A cable reel has two plastic side plates with cut-off corners. Bars across the corners hold the plates apart, and the upper two also carry a power supply on a sheet-metal saddle.

- The plates' seats are 206 mm apart. Datum: the middle of the bar's outer face.
- At each end two M4 × 12 screws come through 3 mm of plate, 9 mm either side of the middle and 7.5 mm below the outer face.
- The saddle lies on the outer face. Its four M3 × 6 screws pass 2 mm of sheet, 9 mm either side of the middle, at 74 mm towards one end and 44 mm towards the other.
- Room: the corner is 52 mm wide, and the drum turns 29.8 mm below the outer face.
- The loaded reel, 5.2 kg, may be lifted by one bar.
- Spray and salt air. 3,000 a year.

The same section is needed from end to end, with screws into both ends, which is what an extrusion does well. I use 6063-T6, sawn to 206 mm and anodised.

The section is a plate 40 × 3 mm with two round screw ports behind it, 8 mm across, each with a 3.3 mm bore. The bore is already the tapping size for M4, so the ends only need threads, 11 mm deep for 9 mm of screw. A short web, 5 mm wide, joins each port to the plate. The M3 holes for the saddle are drilled over these webs, which give them more thread than 3 mm of plate would.

Lifted by its middle with 51 N, the bar bends with 51 × 206 / 4 = 2.6 N m. That is about 9 MPa at the ports, so the ports and plate width set the size, not strength. It is 11.5 mm deep, well clear of the drum.

CAD program (OpenSCAD, mm):

```openscad
// Top bar.

$fn = 96;
eps = 0.01;

SIDES = [1, -1];
REEL_W = 246;
PLATE_DEEP = 20;
BAR_W = 40;
BAR_T = 3;
BAR_PORT = 9;
BAR_PORT_DEEP = 7.5;
SUPPLY_AT = [-15, -16];
BRACKET_SCREW_X = 59;

port_d = 3.3;
edge_r = 0.6;
length = REEL_W - 2 * PLATE_DEEP;


// A plate with two screw ports behind it.
module bar_section() {
    difference() {
        // Round the inner corners where the ports meet the plate
        offset(r = -edge_r) offset(delta = edge_r) {
            translate([-BAR_W / 2, -BAR_T])
                offset(r = edge_r) offset(delta = -edge_r)
                    square([BAR_W, BAR_T]);
            for (s = SIDES)
                translate([s * BAR_PORT, -BAR_PORT_DEEP]) {
                    circle(r = 4);
                    translate([-5 / 2, 0])
                        square([5, BAR_PORT_DEEP - 1]);
                }
        }
        for (s = SIDES)
            translate([s * BAR_PORT, -BAR_PORT_DEEP])
                circle(d = port_d);
    }
}


// The ports, tapped from both ends of a length that is centred on z = 0.
// Threads are plain, at their major diameter.
module end_holes(tap, tap_depth) {
    for (x = SIDES, z = SIDES)
        translate([x * BAR_PORT, -BAR_PORT_DEEP, z * length / 2])
            cylinder(h = 2 * tap_depth, d = tap, center = true);
}


// Tapped holes for the bracket screws, from the plate's face into the ports.
module bracket_holes(d, depth, tap, tap_depth) {
    for (s = SIDES, k = SIDES)
        translate([s * BAR_PORT, 0, SUPPLY_AT[0] + k * BRACKET_SCREW_X])
            rotate([90, 0, 0])
                translate([0, 0, -eps]) {
                    cylinder(h = depth + eps, d = d);
                    cylinder(h = tap_depth + eps, d = tap);
                }
}


difference() {
    linear_extrude(height = length, center = true)
        bar_section();
    end_holes(tap = 4, tap_depth = 11);
    bracket_holes(d = 2.5, depth = 7, tap = 3, tap_depth = 5.5);
}
```
